Top of an outrunner motor that turns against the clock, seen from above. It joins magnet ring, shaft and a propeller that is fitted by hand. Heights are from the ring's top face, on the motor axis.

- Magnet ring: 23 mm bore, 24.5 mm outside, glued to this part. The magnets inside its bore end at -1.1.
- Shaft: 3 mm, ground to k5 (3.000 to 3.004 mm), ending at +4.1. The bearing's inner ring, 4.3 mm wide, ends at -1.9.
- Stator core: up to -1.1 within 5.9 mm radius; windings up to -0.1 beyond that.
- Propeller: four claws at 90°, between radii 8.1 and 10.05 mm, drop in, turn, and hook under something 2.4 mm wide with its underside at +1.8. They then reach down to +0.7, and the middle of the hub to +1.7. While the propeller is fitted, the hub must stop after 0.7 mm of push, before the claws meet the windings.
- Claws of the other hand, at radii 5.8 to 7.7 mm, must not enter.
- Spring: 6.6 mm outside, 0.6 mm wire, from +0.2 to the hub at +4.4. It must stay when the propeller is off.
- 3.9 N thrust, 0.085 N m, 9,000 rpm. 20,000 a year.

The cap centres the magnets on the shaft and gives the claws something to hold. I die-cast it in A380 for the windows and turn the fits. Upright window walls would drag in the die, so they have 2° of draft, opening upward, which leaves the spokes 2.4 mm wide below and 2.32 mm above.

A 22.96 mm spigot, 0.9 mm long, pilots the magnet ring, and glue holds it. The shaft sits in a 3 mm bore, 2.9 mm long, whose foot meets the bearing's inner ring. Torque goes from ring to cap to claws, so this joint carries only thrust and alignment. A plain press fit in a 2.97 mm bore would be too tight: 0.03 mm on 3 mm strains the metal by 1%, over four times what A380 bears before it yields, and may split the 0.6 mm wall at the foot. So I ream the bore to 2.998 to 3.004 mm and bond the shaft in with retaining compound, wiped off the foot before the bearing goes on. The fit then runs from 0.006 mm tight, a strain of 0.2% that A380 just bears, to 0.004 mm loose. Even at 5 MPa, the compound on 27 mm² of bore holds over 130 N, against 3.9 N of thrust.

Four spokes, 2.4 mm wide and 1.2 mm thick, cross windows between radii 5.6 and 10.3 mm. At 0.085 N m each spoke passes on only about 2.3 N of drive. Spring and thrust also lift it by (6.8 + 3.9) / 4 = 2.7 N, which makes about 3.6 N together. Even if only the hub held it, a spoke would see some 24 MPa, and A380 yields at about 160 MPa. Midway between the spokes, lugs 2.4 mm wide stand in the windows out to 7.8 mm radius. They bar the other hand's claws and leave this hand's lane open.

The spring stands in a central pocket on a 5.48 mm boss. Its coil is 5.4 mm inside, so it grips and stays there. The boss's top, at +1, also stops the hub 0.1 mm before the claws reach the windings.

The part in CadQuery (millimetres):

```python
"""Bell cap CCW. z = 0 lies 10.2 mm below the magnet ring's top face, on the motor axis; +z is up."""

import math
import cadquery as cq

BELL_D = 24.5
BELL_TOP = 13.2
RING_TOP = 10.2
RING_BORE = 23
TUBE_TOP = 8.3
BEARING_BORE = 3
SPOKE_W, SPOKE_Z, WINDOW_R, SPRING_SEAT, SPRING_BOSS_TOP = 2.4, 12, (5.6, 10.3), 10.4, 11.2
CLAW_LANE = (8.1, 10.05)  # by hand; lugs in the bell shut the other hand's lane
SPRING_D, SPRING_WIRE = 6.6, 0.6
BELL_BORE, SPIGOT_Z = BEARING_BORE, RING_TOP - 0.9  # the bore is reamed to 2.998 to 3.004, and the shaft bonded in
WINDOW_LEAN, WINDOW_CUT = math.tan(math.radians(2)), 2  # draft for the die; height of the cut, which runs out above the top
SPIGOT_D = RING_BORE - 0.04


def turned(profile):
    return cq.Workplane("XZ").polyline(profile).close().revolve(360, (0, 0, 0), (0, 1, 0))


def window_bar(length, r=0):
    """A spoke or lug along x, which narrows upward by the windows' draft."""
    ends = []
    for up in (0, WINDOW_CUT):
        end = cq.Sketch().rect(length - 2 * up * WINDOW_LEAN, SPOKE_W - 2 * up * WINDOW_LEAN)
        if r:
            end = end.vertices().fillet(r).reset()
        ends.append(end.moved(cq.Location(cq.Vector(0, 0, up))))
    return cq.Workplane("XY", origin=(0, 0, SPOKE_Z)).placeSketch(*ends).loft(ruled=True).val()


def windows():
    """The room between the spokes, which opens upward for the die."""
    (hub, rim), wider = WINDOW_R, WINDOW_CUT * WINDOW_LEAN
    top = SPOKE_Z + WINDOW_CUT
    lug, spoke = window_bar(4, 0.6), window_bar(9)
    lugs = cq.Workplane("XY").polarArray(CLAW_LANE[0] - 2.3, 45, 360, 4).eachpoint(lambda loc: lug.moved(loc), True)
    spokes = cq.Workplane("XY").polarArray(8, 0, 360, 4).eachpoint(lambda loc: spoke.moved(loc), True)
    ring = turned([(hub, SPOKE_Z), (rim, SPOKE_Z), (rim + wider, top), (hub - wider, top)])
    return ring.cut(lugs).cut(spokes)


def bell_cap():
    (hub, rim), r = WINDOW_R, BELL_D / 2
    grip = SPRING_D / 2 - SPRING_WIRE + 0.04  # the boss holds the spring by its end coil
    body = turned([
        (BELL_BORE / 2, TUBE_TOP), (2.1, TUBE_TOP), (2.2, 9.3), (hub - 0.3, 9.45), (hub, SPOKE_Z), (rim, SPOKE_Z),
        (rim + 0.2, SPIGOT_Z), (SPIGOT_D / 2, SPIGOT_Z), (SPIGOT_D / 2, RING_TOP), (r, RING_TOP),
        (r, BELL_TOP - 0.7), (r - 0.7, BELL_TOP), (4.5, BELL_TOP), (4.25, SPRING_SEAT), (grip, SPRING_SEAT),
        (grip, SPRING_BOSS_TOP - 0.25), (grip - 0.2, SPRING_BOSS_TOP), (BELL_BORE / 2, SPRING_BOSS_TOP),
    ])
    return body.cut(windows())


result = bell_cap()
```
